This piece drives a pool robot's wheel and is also the bearing it runs on. With z = 0 at the wheel's inner face and outward positive, a pinion of module 2, 25 teeth and 20° stands 95 mm from the axle, its teeth from z = -9 to -1; the ratio is 2.8 : 1. The wheel has a 16.1 mm bore and three bosses for 3.5 mm screws on a 48 mm radius. The fixed steel axle is 10 mm thick, and free from z = -17.3 to 21.3. On rear wheels a brush gear is pushed on from inside: its bore is 16.15 mm with two flats 14.55 mm apart, 13.5 mm deep, ending at z = -17. On front wheels a foam ring of 44.5 mm radius reaches z = -5. Jammed, the wheel takes 3.7 N m; set down, 70 N. It runs in sandy pool water, ungreased. All four wheels use the same piece: 120,000 a year.

Running wet on steel without grease, and carrying teeth, calls for acetal. One moulding joins ring, web and bush, so the teeth stay true to the bore.

The ratio gives 70 teeth. The ring is 8 mm wide and overlaps the pinion by 7 mm. A jam puts 3.7 / 0.07 = 53 N on a tooth, about 53 / (7 x 2 x 0.42) = 9 MPa, which is light for acetal.

The web is only 3.5 mm thick, which leaves 1.5 mm to the foam ring. The bore of 10.25 mm runs the whole 38 mm from z = -17 to 21. That spreads 70 N to 0.2 MPa on average and keeps the wheel from rocking.

The inner hub has two flats for the brush gear; at the front they stay unused, which saves a second tool. Three 12 mm holes let air out of the wheel. The plastic is fed at the bush, so the ring fills evenly and stays round.

CAD program (build123d, mm):

```python
"""Wheel gear. Ring gear, web and the bush that runs on the axle; Z as on the wheel."""

import math
from build123d import *

DRAFT = 0.6
WALL = 3
SIDES = (-1, 1)
CUT, KEEP = Mode.SUBTRACT, Mode.INTERSECT
ST35 = (3.5, 2.8, 3.9, 8)
CLEAR = 2
MODULE = 2
WHEEL_TEETH = 70
GEAR_W = 8
WHEEL_WALL = 3.5
WHEEL_BOLTS_R, WHEEL_BOLTS = 48, 3
BUSH_D, BUSH_FLAT, BUSH_ENDS = 16, 14.4, (-17, 21)
AXLE_D = 10


def polar(r, angle, about=(0, 0)):
    return about[0] + r * math.cos(math.radians(angle)), about[1] + r * math.sin(math.radians(angle))


def raise_(sketch, start, end, draft=DRAFT, mode=Mode.ADD, plane=Plane.XY):
    """Extrudes a flat sketch from height start on the plane to height end; it narrows on the way by the draft."""
    prism = extrude(sketch.faces(), abs(end - start), taper=draft, mode=Mode.PRIVATE)
    solids = [solid if solid.center().Z * (end - start) > 0 else solid.mirror(Plane.XY) for solid in prism.solids()]
    add([plane.offset(start) * solid for solid in solids], mode=mode)


def peg(spots, d, start, end, draft=DRAFT, mode=Mode.ADD, plane=Plane.XY):
    """Drafted round bosses or holes."""
    with BuildSketch(mode=Mode.PRIVATE) as sketch:
        with Locations(*spots):
            Circle(d / 2)
    raise_(sketch.sketch, start, end, draft, mode, plane)


def bore(spots, d, start, end, plane=Plane.XY):
    peg(spots, d, start, end, 0, CUT, plane)


def gear(module, teeth, backlash=0.2):
    """Involute spur teeth, 20 degrees; one tooth points along X."""
    pitch = module * teeth / 2
    base, root, tip = pitch * math.cos(math.radians(20)), pitch - 1.25 * module, pitch + module
    involute = lambda r: math.tan(a := math.acos(min(base / r, 1))) - a
    half = lambda r: math.degrees((math.pi * module / 2 - backlash) / (2 * pitch) + involute(pitch) - involute(r))
    foot, step = max(base, root), 360 / teeth
    with BuildSketch(mode=Mode.PRIVATE) as sketch:
        with BuildLine(mode=Mode.PRIVATE) as tooth:
            for way in SIDES:
                ThreePointArc(*[polar(r, way * half(r)) for r in (foot, (foot + tip) / 2, tip)])
                if foot > root:
                    Line(polar(root, way * half(foot)), polar(foot, way * half(foot)))
            Line(polar(tip, -half(tip)), polar(tip, half(tip)))
            Line(polar(root, half(foot)), polar(root, step - half(foot)))
        make_face([edge.rotate(Axis.Z, k * step) for k in range(teeth) for edge in tooth.edges()])
    return sketch.sketch


def flatted(d, flat, both=False):
    """A round with one flat toward +Y, or with two."""
    with BuildSketch(mode=Mode.PRIVATE) as sketch:
        Circle(d / 2)
        with Locations((0, 0 if both else (flat - d) / 2)):
            Rectangle(d + 1, flat, mode=KEEP)
    return sketch.sketch


WHEEL_BOSSES = [polar(WHEEL_BOLTS_R, 60 + 360 * k / WHEEL_BOLTS) for k in range(WHEEL_BOLTS)]

root = MODULE * (WHEEL_TEETH / 2 - 1.25)
with BuildPart() as wheel:
    raise_(gear(MODULE, WHEEL_TEETH), -GEAR_W, 0, 0)
    peg([(0, 0)], 2 * (root - WALL), -GEAR_W, -WHEEL_WALL, 2, CUT)
    peg([(0, 0)], BUSH_D, 0, BUSH_ENDS[1], 0.5)
    raise_(flatted(BUSH_D + 0.2, BUSH_FLAT + 0.2, True), -WHEEL_WALL, BUSH_ENDS[0], 0.5)  # carries the hub gear
    bore([(0, 0)], AXLE_D + 0.25, *BUSH_ENDS)
    chamfer(wheel.faces().sort_by(Axis.Z)[0].inner_wires()[0].edges(), 0.5)
    bore(WHEEL_BOSSES, ST35[CLEAR], -WHEEL_WALL, 0)
    bore([polar(WHEEL_BOLTS_R, 360 * k / WHEEL_BOLTS) for k in range(WHEEL_BOLTS)], 12, -WHEEL_WALL, 0)  # let the air out

result = wheel.part
```
